- Shuts in the driver board on the end of a spray pump's motor, against jet washing and crop chemicals.
- Datum: the motor's end face, z = 0, centred on its axis. The face is 50 × 50 mm with 6 mm corners.
- Board: 45 × 45 × 1.6 mm, on four posts 4 mm high at (±18, ±18), each tapped M3 for 8 mm. The same screws must hold the board.
- Foam gasket on the face: 50 mm square outside, 44 mm inside, 3 mm thick, to be squeezed to 2 mm.
- Cable socket on the board at (0, 11): 10 mm barrel, which must stand out for its plug. Its flange ends at z = 19, under a 1.5 mm rubber washer of 15 mm diameter that needs about a fifth of squeeze.
- 8,000 a year.

Two seals at different heights have to close with one set of screws, so every height is taken from the board. The cover is a 50 mm square cup in injection-moulded PA6-GF30 with 1.8 mm walls.

Its four corners are sunk as wells whose floors land on the board at z = 5.6. The M3 screws clamp floor and board to the posts together, and this hard stop sets both squeezes. The rim ends at z = 2, which takes the gasket from 3 to 2 mm. The roof's underside lies at z = 20.2, which leaves 1.2 mm for the socket's 1.5 mm washer.

The price is four screw holes through the wells' floors, closed only by the pressure of heads and floors. A jet test must show whether they need sealant. An 11 mm hole passes the barrel with 0.5 mm all round. Walls have 1° of draft, and everything opens along one axis, so the tool needs no slides.

CAD program (OpenSCAD, mm):

```openscad
// Pump cover.

$fn = 96;
eps = 0.01;

DRAFT = 1.0;
BOARD_T = 1.6;
LID_WALL = 1.8;
PUMP_BOARD_SCREW = 18;
PUMP_POST = 4;
PUMP_COVER_H = 22;
M8_BARREL = 10;

LID_SEAT = 2;
PUMP_SOCKET = [0, 11];
size = [50, 50];
high = PUMP_COVER_H;
board = PUMP_POST + BOARD_T;

corner_r = 6;
top_r = 2.6;
pocket_r = 3;
pocket_reach = 3.8;    // from the screw to the pocket's inner walls
slope = tan(DRAFT);

module four(u, v) {
    for (a = [1, -1], b = [1, -1])
        translate([a * u, b * v, 0]) children();
}

// A round post that narrows upwards by the draft angle, with a rounded top edge.
module post(r, h, round_r) {
    steps = 24;
    x = r - (h - round_r) * slope - round_r / cos(DRAFT);
    rotate_extrude()
        polygon(concat(
            [[0, 0], [r, 0]],
            [for (i = [0 : steps])
                let (a = DRAFT + (90 - DRAFT) * i / steps)
                [x + round_r * cos(a), h - round_r + round_r * sin(a)]],
            [[0, h]]
        ));
}

// The open corner above a screw, widening upwards by the draft angle.
module pocket(a, b, t) {
    r = pocket_r + t;
    near = PUMP_BOARD_SCREW - pocket_reach - t + r;
    far = 2 * PUMP_BOARD_SCREW - r;
    hull()
        for (x = [near, far], y = [near, far])
            translate([a * x, b * y, board + LID_WALL - t])
                cylinder(r1 = r, r2 = r + high * slope, h = high);
}

// The cover's outside, set in by t.
module shape(t) {
    difference() {
        hull()
            four(size[0] / 2 - corner_r, size[1] / 2 - corner_r)
                post(corner_r - t, high - t, top_r - t);
        for (a = [1, -1], b = [1, -1])
            pocket(a, b, t);
    }
}

// A round hole through the wall, widening upwards by the draft angle.
module pin(d) {
    translate([0, 0, -eps])
        cylinder(
            r1 = d / 2 - eps * slope,
            r2 = d / 2 + (LID_WALL + eps) * slope,
            h = LID_WALL + 2 * eps
        );
}

difference() {
    shape(0);
    shape(LID_WALL);

    // open underside, at the seat
    translate([-size[0], -size[1], -1])
        cube([2 * size[0], 2 * size[1], LID_SEAT + 1]);

    // socket
    translate([PUMP_SOCKET[0], PUMP_SOCKET[1], high])
        rotate([180, 0, 0])
            pin(M8_BARREL + 1);

    // screws
    translate([0, 0, board])
        four(PUMP_BOARD_SCREW, PUMP_BOARD_SCREW)
            pin(3.2);
}
```
